A floor scrubber's water tank is a welded 304 box, 598 mm long and 536 wide, and needs its top. From the front wall the side walls' edges rise at 26.5° over 263 mm of length, then run level. A divider stands 54 mm left of centre. A lid closes 10 mm above the sloping edges, with a sponge seal 10 mm thick and 10 wide, to be squeezed by a quarter.

Crews must reach into both sides, and lift out filter housings 146 mm long and 116 wide, centred 100 mm behind the front wall, 94 and 229 mm right of the divider. The left side works under 18 kPa of vacuum; the right must breathe. The lid's latch cam, on the centre line, ends 11 mm ahead of the front wall, measured along the slope, and needs an edge to hook under. 300 a year.

One 304 sheet, cut by laser, folded once where slope meets level and TIG welded to the walls, makes the whole top. A thickness of 2.5 mm leaves 7.5 mm under the lid, which squeezes the 10 mm seal by a quarter.

The level part over the left side is about 210 × 336 mm. Under vacuum it sees roughly 0.47 × 0.018 × 210² / 2.5² = 60 MPa, so it needs no rib.

Two mouths, 250 mm long up the slope, open the sides. The right one is 301 wide and clears both filter housings. An 18 mm land remains over the divider for the seal. A 7 mm hole in the level part vents the right side.

The laser alone would leave the mouths with sharp edges, just where crews reach in. So the sheet's cut edges are broken by 0.3 mm on both faces, brushed in the flat before it is folded. Of the land over the divider 17.4 mm stays flat, ample for the seal.

The sheet overhangs the side walls by 3 mm and the front wall by about 7, as a ledge for the weld. In the middle a tongue 70 mm wide runs on to 21 mm ahead of the wall, so the cam hooks under 10 mm of it.

The model, in FreeCAD:

```python
"""Tank top. x runs rearward, with the tank's front wall at x = 52; y runs right from the centre line; z runs up from the ground."""

import math
import FreeCAD as App
import Part
from FreeCAD import Vector

SIDES = (-1, 1)  # left, right


def sin(angle):
    return math.sin(math.radians(angle))


def cos(angle):
    return math.cos(math.radians(angle))


def spot(place, x=0, y=0, z=0):
    """A point of that place, in the coordinates around it."""
    return place.multVec(Vector(x, y, z))


SLOPE, LID_FRONT = 26.5, (30, 0, 981)
TOP = App.Placement(Vector(*LID_FRONT), App.Rotation(Vector(0, 1, 0), -SLOPE))  # the sloping top: x runs up the lid from its front edge
TANK_T = 2.5
TANK_X = (52, 650)
TANK_TOP = 1112
TANK_DEPTH = 9.5
DIVIDER_Y = -54
TANK_MOUTHS = [(40, 290, -256, DIVIDER_Y - 9), (40, 290, DIVIDER_Y + 9, 256)]
EDGE_BREAK = 0.3  # on the cut edges that a hand meets, brushed in the flat


def oblong(place, u0, u1, v0, v1, z0, z1, r):
    """A block with round upright corners, from z0 to z1 of that place."""
    block = Part.makeBox(u1 - u0, v1 - v0, z1 - z0, Vector(u0, v0, z0))
    block = block.makeFillet(r, [e for e in block.Edges if e.BoundBox.ZLength > (z1 - z0) / 2])
    return block.transformed(place.toMatrix())


def bent(y0, y1, rear, knee, front, t):
    """Sheet of thickness t below a path that slopes down from the knee, with a bend of inside radius t."""
    centre = knee + Vector(2 * t * math.tan(math.radians(SLOPE / 2)), 0, -2 * t)

    def around(radius, angle):
        p = centre + Vector(-sin(angle), 0, cos(angle)) * radius
        return Vector(p.x, y0, p.z)

    def arc(radius, a, b):
        return Part.Arc(around(radius, a), around(radius, (a + b) / 2), around(radius, b)).toShape()

    rear_top = Vector(rear.x, y0, rear.z)
    rear_low = rear_top - Vector(0, 0, t)
    front_top = Vector(front.x, y0, front.z)
    front_low = front_top + Vector(sin(SLOPE), 0, -cos(SLOPE)) * t
    profile = Part.Wire([
        Part.makeLine(rear_top, around(2 * t, 0)),
        arc(2 * t, 0, SLOPE),
        Part.makeLine(around(2 * t, SLOPE), front_top),
        Part.makeLine(front_top, front_low),
        Part.makeLine(front_low, around(t, SLOPE)),
        arc(t, SLOPE, 0),
        Part.makeLine(around(t, 0), rear_low),
        Part.makeLine(rear_low, rear_top),
    ])
    return Part.Face(profile).extrude(Vector(0, y1 - y0, 0))


def break_edges(p, size):
    """Chamfers the sheet's cut edges on both sides, all but the short ones and those of small holes."""
    width = p.BoundBox.YLength
    edges = []
    for e in p.Edges:
        small_hole = e.isClosed() and e.Length < 80
        bend_line = e.Length > width - 1 and e.BoundBox.YLength > width - 1 and e.CenterOfMass.x < TANK_X[1] - 1
        if e.Length > 10 and not small_hole and not bend_line:
            edges.append(e)
    return p.makeChamfer(size, edges)


knee = (TANK_TOP - LID_FRONT[2] + TANK_DEPTH * cos(SLOPE)) / sin(SLOPE)
p = bent(-271, 271, Vector(TANK_X[1], 0, TANK_TOP), spot(TOP, knee, 0, -TANK_DEPTH), spot(TOP, -2, 0, -TANK_DEPTH), TANK_T)
for x0, x1, y0, y1 in TANK_MOUTHS:
    p = p.cut(oblong(TOP, x0, x1, y0, y1, -20, 0, 10))
p = p.cut(Part.makeCylinder(7 / 2, 5, Vector(400, 100, TANK_TOP - 5)))  # vents the right side
for s in SIDES:
    y0, y1 = sorted((s * 35, s * 300))
    p = p.cut(oblong(TOP, -20, 12, y0, y1, -20, 0, 5))  # leaves a keeper for the lid's latch
p = break_edges(p, EDGE_BREAK)

result = p
Part.show(result)
```
